Each leg frame of a folding table is held open by a pair of jointed braces. Design the upper half of the pair. It must make both knees move together and give the hand something to push and pull.

Measure from the table's centre plane and the upper pivot axis. The upper pivots are 6 mm rivets in fixed ears whose outer faces are at ±73 mm. The knees are 6 mm rivets 168 mm further on. There the lower links, 3 mm thick and 25 mm wide, have their inner faces at ±84 mm. Nylon washers 4 mm thick and 22 mm across go in every joint.

Each lower link has a notch in its upper edge, 13 to 31 mm beyond the knee. Your part must stop on its floor when the knee is 3 degrees past straight. The floor then lies parallel to the line through your part's pivots, 4 mm above it. Each brace takes up to 380 N in compression, in damp rooms. We need 40,000 a year.

Two separate links and a rod would need extra joints, and any play between them would let one knee lag. I bend both links and their tie from one 25 x 3 mm strip of DC01 steel, in a progressive die, and zinc plate it.

The arms' outer faces are at ±80 mm, which leaves exactly one washer to the ears inside and one to the lower links outside. The tie's outer face is 41 mm beyond the knees. As it stays within ±80 mm, the lower links swing past it.

The stops are tabs bent outward from the arms' upper edges, 11 mm wide and centred 24.5 mm beyond the knee. Each reaches 7 mm out, over the washer and the full thickness of the link, and its underside lies 4 mm above the centre line. There 3 degrees are 1.3 mm, well above the 0.2 mm of play in a pivot hole. Reliefs 3 mm wide beside each tab keep its bend from tearing the arm.

The model, in FreeCAD:

```python
"""Brace yoke. Both upper links and their tie, bent from one strip; origin on the upper pivots, x toward the knees."""

import math

import FreeCAD as App
import Part
from FreeCAD import Vector

UPRIGHT_Y = 106
UPRIGHT_D = 30
PIN_HOLE = 6.2
WASHER_T = 4
RELIEF, RELIEF_IN = 3, 2
LINK_W = 25
UPPER_L = 168
TIE_AT = 41
LINK_T, TIE_R = 3, 2.5
TAB_AT = 24.5
TAB_W = 11
TAB_SEAT = 4
TAB_R = 1.5
TAB_OUT = WASHER_T + LINK_T
LINK_Y = UPRIGHT_Y - UPRIGHT_D / 2 - WASHER_T - LINK_T / 2
YOKE_Y = LINK_Y - LINK_T / 2 - WASHER_T  # outer face of the upper links

end, tab_x, root = UPPER_L + TIE_AT, UPPER_L + TAB_AT, TAB_SEAT - TAB_R


def rounded_box(x, y, r):
    box = Part.makeBox(2 * x, 2 * y, LINK_W, Vector(-x, -y, -LINK_W / 2))
    upright = [e for e in box.Edges if e.BoundBox.ZLength > LINK_W / 2]
    return box.makeFillet(r, upright)


def line(a, b):
    return Part.LineSegment(a, b).toShape()


def arc(a, b, c):
    return Part.Arc(a, b, c).toShape()


def across(edges):
    """Extrude a profile drawn at y = -YOKE_Y through both links."""
    return Part.Face(Part.Wire(edges)).extrude(Vector(0, 2 * YOKE_Y, 0))


def side(x, z):
    return Vector(x, -YOKE_Y, z)


inside = rounded_box(end - LINK_T, YOKE_Y - LINK_T, TIE_R)

half_w = LINK_W / 2
outline = across([
    arc(side(0, half_w), side(-half_w, 0), side(0, -half_w)),
    line(side(0, -half_w), side(end + LINK_W, -half_w)),
    line(side(end + LINK_W, -half_w), side(end + LINK_W, half_w)),
    line(side(end + LINK_W, half_w), side(0, half_w)),
])

pins = [
    Part.makeCylinder(PIN_HOLE / 2, 2 * YOKE_Y, side(x, 0), Vector(0, 1, 0))
    for x in (0, UPPER_L)
]

# window around the tab, with a round-bottomed relief at each side
x1, x2 = tab_x - TAB_W / 2, tab_x + TAB_W / 2
relief_z = root - RELIEF_IN
arc_z = relief_z + RELIEF / 2
top = root + LINK_W
window = across([
    line(side(x1 - RELIEF, top), side(x1 - RELIEF, arc_z)),
    arc(side(x1 - RELIEF, arc_z), side(x1 - RELIEF / 2, relief_z), side(x1, arc_z)),
    line(side(x1, arc_z), side(x1, root)),
    line(side(x1, root), side(x2, root)),
    line(side(x2, root), side(x2, arc_z)),
    arc(side(x2, arc_z), side(x2 + RELIEF / 2, relief_z), side(x2 + RELIEF, arc_z)),
    line(side(x2 + RELIEF, arc_z), side(x2 + RELIEF, top)),
    line(side(x2 + RELIEF, top), side(x1 - RELIEF, top)),
])

yoke = rounded_box(end, YOKE_Y, TIE_R + LINK_T).cut(inside).common(outline)
for cutter in pins + [window]:
    yoke = yoke.cut(cutter)

# stop tabs, bent outward
bend_y = YOKE_Y + TAB_R
outer_r = TAB_R + LINK_T
c45 = math.sqrt(0.5)
p1 = Vector(x1, bend_y - outer_r, root)
p2 = Vector(x1, bend_y, root + outer_r)
p3 = Vector(x1, YOKE_Y + TAB_OUT, root + outer_r)
p4 = Vector(x1, YOKE_Y + TAB_OUT, root + TAB_R)
p5 = Vector(x1, bend_y, root + TAB_R)
p6 = Vector(x1, YOKE_Y, root)
profile = Part.Wire([
    arc(p1, Vector(x1, bend_y - outer_r * c45, root + outer_r * c45), p2),
    line(p2, p3),
    line(p3, p4),
    line(p4, p5),
    arc(p5, Vector(x1, bend_y - TAB_R * c45, root + TAB_R * c45), p6),
    line(p6, p1),
])
tab = Part.Face(profile).extrude(Vector(TAB_W, 0, 0))

other_tab = tab.mirror(Vector(0, 0, 0), Vector(0, 1, 0))
result = yoke.fuse(tab).fuse(other_tab).removeSplitter()
Part.show(result)
```
